This block carries the placing tool at the end of a swing arm. With the arm upright, measure from its pivot axis: x right from the arm's middle, y rearward, z up.

- Tool axis along y at z = 177. From the front, y = 25, comes a bush with a 48 x 2.5 flange and a 22 mm cup, 10 deep overall. From the rear, y = 53, a ball guide 20 x 18.
- A 4 mm pin 20 above the axis and a 4 mm heater stem 15 to its left turn ±5 degrees with the tool.
- Arm tongue: 10 thick, y 46 to 61, up to z = 124; M4 screws from behind at z = 99 and 116.
- 4 mm tubes at x = ±13, y = 31 enter 7 mm at z = 90. The right one brings vacuum to an M5 nipple behind, z = 110.
- M6 handle on the right at x = 20, y = 38, z = 98.
- Magnet 10 x 5, facing left at x = -48, y = 34, z = 131.
- M3 cable clip behind, x = -12.5, z = 118.

Load 5 N along the tool. Twenty a year.

Everything here hangs on one bore axis, so the head is a single block of 6061 aluminium, milled from front and rear with the remaining holes drilled in a jig.

The upper part is 60 mm wide and 28 mm thick, exactly the 10 mm of the bush plus the 18 mm of the ball guide. The guide's seat is 20.02 mm: it is bonded, since a press fit would add to the balls' preload. The pin moves 2 x 20 x sin 5° = 3.5 mm, so its hole is 7.5 mm. The stem gets 8 mm.

Below, a 40 mm wide neck straddles the arm's tongue with a 10.1 mm slot, so the screws clamp while the slot keeps the head from twisting. Both tubes are bonded into the neck. A 2.5 mm drilling leads on from the right one to the nipple, so no hose is needed there.

A pocket from behind saves weight and leaves 3.5 to 6 mm of front wall, thinnest behind the bush's flange. A wing on the left, 14 mm thick at the magnet, carries it. The finish is anodised.

The model, in build123d:

```python
"""Head. Its origin lies 90 above the pivot's axis, level with the neck's underside; places multiplied by pivot are measured from that axis."""

import math
from build123d import *

DOWN = Rot(180, 0, 0)
RIGHT = Rot(0, 90, 0)
LEFT = Rot(0, -90, 0)
FRONT = Rot(90, 0, 0)
BACK = Rot(-90, 0, 0)
PITCH = {2: 0.4, 2.5: 0.45, 3: 0.5, 4: 0.7, 5: 0.8, 6: 1}  # ISO 261
LEAD = 0.4  # lead-in of bores and shaft ends
REACH = 177
WEB_T = 10
TUBE_D, TUBES, TUBE_SEAT = 4, [(x, 31) for x in (13, -13)], 7
NECK_W, NECK_Y, NECK_Z, HEAD_W, HEAD_Y = 40, (27, 61), 90, 60, (25, 53)
TONGUE_Y = 46
TONGUE_SCREWS = (99, 116)
HANDLE_AT, NECK_PORT_Z = (NECK_W / 2, 38, 98), 110
HEAD_CLIP = (-12.5, NECK_Y[1], 118)
MAGNET_AT = (-48, 34, 131)
TRIM = 5
TRIM_PIN = 4
TRIM_PIN_R = 20
STEM_R = 15
GUIDE = (16, 20, 18)
GUIDE_SEAT = GUIDE[1] + 0.02  # the sleeve is bonded, as a press fit would add to the balls' preload
BUSH_FLANGE = (48, 2.5)
BUSH_CUP = (22, 10)


def on(way, points):
    """Places on a face that looks that way."""
    return [Pos(*p) * way for p in points]


def outline(*corners, mode=Mode.ADD):
    """A polygon; a corner's third number is its radius, or its chamfer if negative."""
    with BuildSketch(mode=Mode.PRIVATE) as s:
        Polygon(*[c[:2] for c in corners], align=None)
        for x, y, size in (c for c in corners if len(c) == 3):
            corner = s.vertices().sort_by_distance((x, y))[0]
            fillet(corner, size) if size > 0 else chamfer(corner, -size)
    add(s.sketch, mode=mode)


def panel(x, y, radius=0, mode=Mode.ADD):
    """A rectangle between two x and two y."""
    with Locations((sum(x) / 2, sum(y) / 2)):
        w, h = abs(x[1] - x[0]), abs(y[1] - y[0])
        RectangleRounded(w, h, radius, mode=mode) if radius else Rectangle(w, h, mode=mode)


def about(width):
    return (-width / 2, width / 2)


def block(x, y, z, mode=Mode.ADD):
    with Locations((sum(x) / 2, sum(y) / 2, sum(z) / 2)):
        Box(abs(x[1] - x[0]), abs(y[1] - y[0]), abs(z[1] - z[0]), mode=mode)


def drill(places, d, depth, lead=0):
    """Holes under the places, with a 90 degree lead-in."""
    with Locations(*places):
        Cylinder(d / 2, depth, align=(Align.CENTER, Align.CENTER, Align.MAX), mode=Mode.SUBTRACT)
        if lead:
            Cone(d / 2, d / 2 + lead, lead, align=(Align.CENTER, Align.CENTER, Align.MAX), mode=Mode.SUBTRACT)


def tap(places, m, depth, through=False, pitch=None):
    """Metric threads; a blind one is drilled three pitches deeper."""
    drill(places, m, depth)
    if not through:
        pitch = pitch or PITCH[m]
        drill(places, m - pitch, depth + 3 * pitch)


pivot, axis, neck, half = Pos(0, 0, -NECK_Z), REACH - NECK_Z, NECK_W / 2, HEAD_W / 2
crown = [(half, axis - 31, 3), (half, axis + 33, 20), (-half, axis + 33, 20)]
front, rear = (Pos(0, y, axis) * way for y, way in zip(HEAD_Y, (FRONT, BACK)))
with BuildPart() as p:
    with BuildSketch(Plane.XZ.offset(-HEAD_Y[0])):
        outline((-neck, 0), (neck, 0), (neck, axis - 31, 6.5), *crown, (-half, axis - 31, 3), (-neck, axis - 31, 6.5))
    extrude(amount=HEAD_Y[0] - HEAD_Y[1])
    with BuildSketch(Plane.XZ.offset(-HEAD_Y[0])):
        outline((0, 20), (-neck, 20), (-neck, 34, 6.5), (MAGNET_AT[0], 34, 2), (MAGNET_AT[0], 54, 2), (-half, 60, 6.5), (-half, 75), (0, 75))
    extrude(amount=-16)
    block(about(NECK_W), (HEAD_Y[1], NECK_Y[1]), (0, 48))
    block(about(2 * HEAD_W), (HEAD_Y[0], NECK_Y[0]), (0, axis - 31), Mode.SUBTRACT)
    with BuildSketch(Plane.XZ.offset(-TONGUE_Y)):
        panel(about(WEB_T + 0.1), (0, 50))
    extrude(amount=TONGUE_Y - NECK_Y[1], mode=Mode.SUBTRACT)
    with BuildSketch(Plane.XZ.offset(-31)):
        panel(about(32), (37, axis - 14), 6.5)
    extrude(amount=31 - NECK_Y[1], mode=Mode.SUBTRACT)
    drill([front], BUSH_FLANGE[0] + 1, BUSH_FLANGE[1])
    drill([front * Pos(0, 0, -BUSH_FLANGE[1])], BUSH_CUP[0], BUSH_CUP[1] - BUSH_FLANGE[1], LEAD)
    drill([rear], GUIDE_SEAT, GUIDE[2], LEAD)
    drill([front * Pos(0, TRIM_PIN_R)], round(TRIM_PIN + 2 * TRIM_PIN_R * math.radians(TRIM), 1), 12)
    drill([rear * Pos(-STEM_R - 1, 0)], 8, HEAD_Y[1] - HEAD_Y[0])
    drill(on(DOWN, TUBES), TUBE_D + 0.1, TUBE_SEAT, LEAD)
    drill(on(DOWN, TUBES[:1]), 2.5, NECK_PORT_Z - NECK_Z + 2)
    port = pivot * on(BACK, [(TUBES[0][0], NECK_Y[1], NECK_PORT_Z)])
    drill(port, 2.8, NECK_Y[1] - TUBES[0][1] + 1)
    tap(port, 5, 6)
    tap(pivot * on(BACK, [(0, TONGUE_Y, z) for z in TONGUE_SCREWS]), 4, 12)
    tap(pivot * on(BACK, [HEAD_CLIP]), 3, 7)
    tap(pivot * on(RIGHT, [HANDLE_AT]), 6, 11)
    drill(pivot * on(LEFT, [MAGNET_AT]), 10.1, 5)

result = p.part
```
